The owner of a console safe needs something to hold while moving its lid. Design that handhold; it is clamped under the lock.

Datum: the lock's axis on the lid's top face, y toward the hinge. The lock's shank is 19 mm in diameter with two flats 16 mm apart, facing left and right. A flange 43.5 mm in diameter clamps the tab to the lid. Two 2 mm drain holes in the flange, 18.5 mm left and right of the axis, must stay open. Above the flange turns a knob 44.5 mm in diameter, from 5.8 to 20 mm above the lid, and fingers must get round it. The armrest shuts 26 mm above the lid.

Allow at least 15 mm of height for a fingertip. It must take a 50 N upward pull at the tip without bending for good. It is in plain sight and gets touched daily. 3,000 a year.

Fingers need height close to a turning knob, so the tab lies flat to 23 mm from the axis, then climbs at 40° to 19 mm. That leaves 17.5 mm under the tip, 53 mm out, and more than 4 mm to the knob's lower edge.

It is 1.5 mm S355, laser cut, bent twice, tumbled and chromed. The pull bends it at the flange's edge: 50 N x 29.25 mm over a section 24 mm wide gives 163 MPa, against a yield of 355. The upper bend has a 12 mm inside radius, which is kind to the finger and to the chrome. The tip is 21 mm wide, with rounded corners and a 0.8 mm scoop.

Round the shank the eye is 34 mm across, which stops 0.5 mm short of the drains. Its 19.4 x 16.4 mm hole has the shank's flats, so the tab cannot swing.

The model, in CadQuery:

```python
"""Pull tab."""

from math import radians, tan
import cadquery as cq

TAB_T, TAB_ROOT_W, TAB_TIP_W, TAB_REACH, TAB_H = 1.5, 26, 21, 53, 19
TAB_KNEE, TAB_SLOPE, TAB_RADII, TAB_CORNER, TAB_SCOOP = 24.5, 40, (3, 12), 2, 0.8
TAB_EYE = 34
BARREL_D = 19
BARREL_FLATS = 16
HOLE_PLAY = 0.4
TAB_LINE = [(-TAB_EYE / 2, TAB_T / 2), (TAB_KNEE, TAB_T / 2),
            (TAB_KNEE + (TAB_H - TAB_T) / tan(radians(TAB_SLOPE)), TAB_H - TAB_T / 2), (TAB_REACH, TAB_H - TAB_T / 2)]


def folded(line, thickness, radii):
    """Sheet folded up and back level along its middle line, with these inside bend radii."""
    half = thickness / 2
    shift = half * tan(radians(TAB_SLOPE / 2))
    start, knee, crest, end = line
    knee_under, knee_over = (knee[0] + shift, knee[1] - half), (knee[0] - shift, knee[1] + half)
    crest_under, crest_over = (crest[0] + shift, crest[1] - half), (crest[0] - shift, crest[1] + half)
    sheet = (
        cq.Workplane("YZ", origin=(-TAB_EYE, 0, 0))
        .polyline([
            (start[0], start[1] - half), knee_under, crest_under, (end[0], end[1] - half),
            (end[0], end[1] + half), crest_over, knee_over, (start[0], start[1] + half),
        ])
        .close()
        .extrude(2 * TAB_EYE)
    )
    bends = [
        (knee_over, radii[0]),
        (knee_under, radii[0] + thickness),
        (crest_under, radii[1]),
        (crest_over, radii[1] + thickness),
    ]
    for (y, z), radius in bends:
        sheet = sheet.edges(cq.selectors.NearestToPointSelector((0, y, z))).fillet(radius)
    return sheet


def double_d(play):
    flats = cq.Workplane("XY").rect(BARREL_FLATS + play, 2 * BARREL_D).extrude(TAB_H)
    return cq.Workplane("XY").circle((BARREL_D + play) / 2).extrude(TAB_H).intersect(flats)


def tab_outline(reach):
    eye = cq.Workplane("XY").circle(TAB_EYE / 2).extrude(TAB_H)
    return (
        cq.Workplane("XY")
        .moveTo(-TAB_TIP_W / 2, reach)
        .lineTo(-TAB_ROOT_W / 2, 0)
        .lineTo(TAB_ROOT_W / 2, 0)
        .lineTo(TAB_TIP_W / 2, reach)
        .threePointArc((0, reach - TAB_SCOOP), (-TAB_TIP_W / 2, reach))
        .close()
        .extrude(TAB_H)
        .edges("|Z and >Y")
        .fillet(TAB_CORNER)
        .union(eye)
        .cut(double_d(HOLE_PLAY))
    )


result = folded(TAB_LINE, TAB_T, TAB_RADII).intersect(tab_outline(TAB_REACH))
```
